Please design the left front upright of a wheeled walker, which runs on into half of its low front bow. Datum: the upright's axis at floor level; x to the outside, y to the rear, z up.

- A 23 mm round post slides in from above. Its lower end never stands higher than z = 646, and a shoulder on it comes down to z = 779. M8 bolts cross both along y at z = 713 and 761. A 6 mm catch pin enters from behind at z = 666.
- The bow's axis lies along x at y = -185, z = 135. The other half ends at x = -355.5; from it a 23.6 mm splice tube projects 95 mm into yours. Vertical M8 bolts stand at x = -337 and -293. The joint must be free of play, yet come apart.
- A wheel fork is welded underneath at y = -90, its top at z = 121.
- Crossbars push 1,225 N rearward at z = 675 and forward at z = 405.

Indoor use, 300 a year.

The upright and its half of the bow are one tube, bent twice, so there is no welded corner at the foot. A 28 × 2 mm tube has a 24 mm bore, which lets the 23 mm post slide.

The crossbars' couple is 1,225 N × 270 mm = 331 N m. If the plain tube took all of it, that would be 334 MPa, too much for S235, so I use S355. The catch pin's 6.6 mm hole is in the rear wall only, where the inner post always backs the tube.

Both bends have a 70 mm radius, which leaves 45 mm of straight tube over the wheel fork. The top ends at z = 774, 5 mm under the post's shoulder.

The bow end stops 1 mm short of the other half. A 3 mm slit, 85 mm long, in its front wall lets the two bolts squeeze the bore onto the splice. The slit ends in a 7 mm round hole, so that it starts no crack. The M8 holes are 8.5 mm and drilled in a jig.

The model, in OpenSCAD:

```openscad
// Left front leg. The slit ends in a round relief, so that it starts no crack.

$fn = 192;
eps = 0.01;

CLEAR_6 = 6.6;  // clearance holes
CLEAR_8 = 8.5;
SLIT = 3;
TUBE = 28;
WALL = 2;
HALF = 315;  // side frames, from the centre plane
LEG_TOP = 774;
LEG_RADIUS = 70;
BOW_Y = -185;
BOW_Z = 135;
BOW_SEAM = -40;
SEAM_GAP = 1;
BOW_SLIT = 85;
SLIT_RELIEF = 7;
SPLICE_BOLT_X = 22;
POST_BOLT_Z = 761;
POST_PITCH = 24;
CATCH_STEP = 4;
PLUNGER_PIN = 6;

R = TUBE / 2;
POST_BOLTS = [POST_BOLT_Z, POST_BOLT_Z - 2 * POST_PITCH];
CATCH_Z = POST_BOLT_Z - CATCH_STEP * POST_PITCH + (8 - PLUNGER_PIN) / 2;  // with the frame resting on the pins, the M8 bolts slide in
BOW_MOUTH = BOW_SEAM + SEAM_GAP / 2 - HALF;

// Quarter bend about the origin, from -y round to +x
module bend(d) {
    rotate([0, 0, -90])
        rotate_extrude(angle = 90)
            translate([LEG_RADIUS, 0])
                circle(d = d);
}

// Solid rod down the leg, forward and along the bow; over lengthens both ends
module bent_rod(d, over = 0) {
    translate([0, 0, BOW_Z + LEG_RADIUS - eps])
        cylinder(d = d, h = LEG_TOP - BOW_Z - LEG_RADIUS + eps + over);

    translate([0, -LEG_RADIUS, BOW_Z + LEG_RADIUS])
        rotate([90, 0, 90])
            bend(d);

    translate([0, -LEG_RADIUS + eps, BOW_Z])
        rotate([90, 0, 0])
            cylinder(d = d, h = -BOW_Y - 2 * LEG_RADIUS + 2 * eps);

    translate([-LEG_RADIUS, BOW_Y + LEG_RADIUS, BOW_Z])
        bend(d);

    translate([-LEG_RADIUS + eps, BOW_Y, BOW_Z])
        rotate([0, -90, 0])
            cylinder(d = d, h = -BOW_MOUTH - LEG_RADIUS + eps + over);
}

// Cross hole along y, centred on at
module bore_y(at, d, length = 2 * TUBE) {
    translate(at)
        rotate([90, 0, 0])
            cylinder(d = d, h = length, center = true);
}

difference() {
    bent_rod(TUBE);
    bent_rod(TUBE - 2 * WALL, over = 1);

    for (z = POST_BOLTS)
        bore_y([0, 0, z], CLEAR_8);

    for (s = [1, -1])
        translate([s * SPLICE_BOLT_X - HALF, BOW_Y, BOW_Z])
            cylinder(d = CLEAR_8, h = 2 * TUBE, center = true);

    // Slit through the front wall of the bow, and its relief
    translate([BOW_MOUTH - 1, BOW_Y - TUBE, BOW_Z - SLIT / 2])
        cube([BOW_SLIT + 1, TUBE, SLIT]);
    bore_y([BOW_MOUTH + BOW_SLIT, BOW_Y - R, BOW_Z], SLIT_RELIEF, R);

    // Catch hole, through the rear wall only
    bore_y([0, R, CATCH_Z], CLEAR_6, R);
}
```
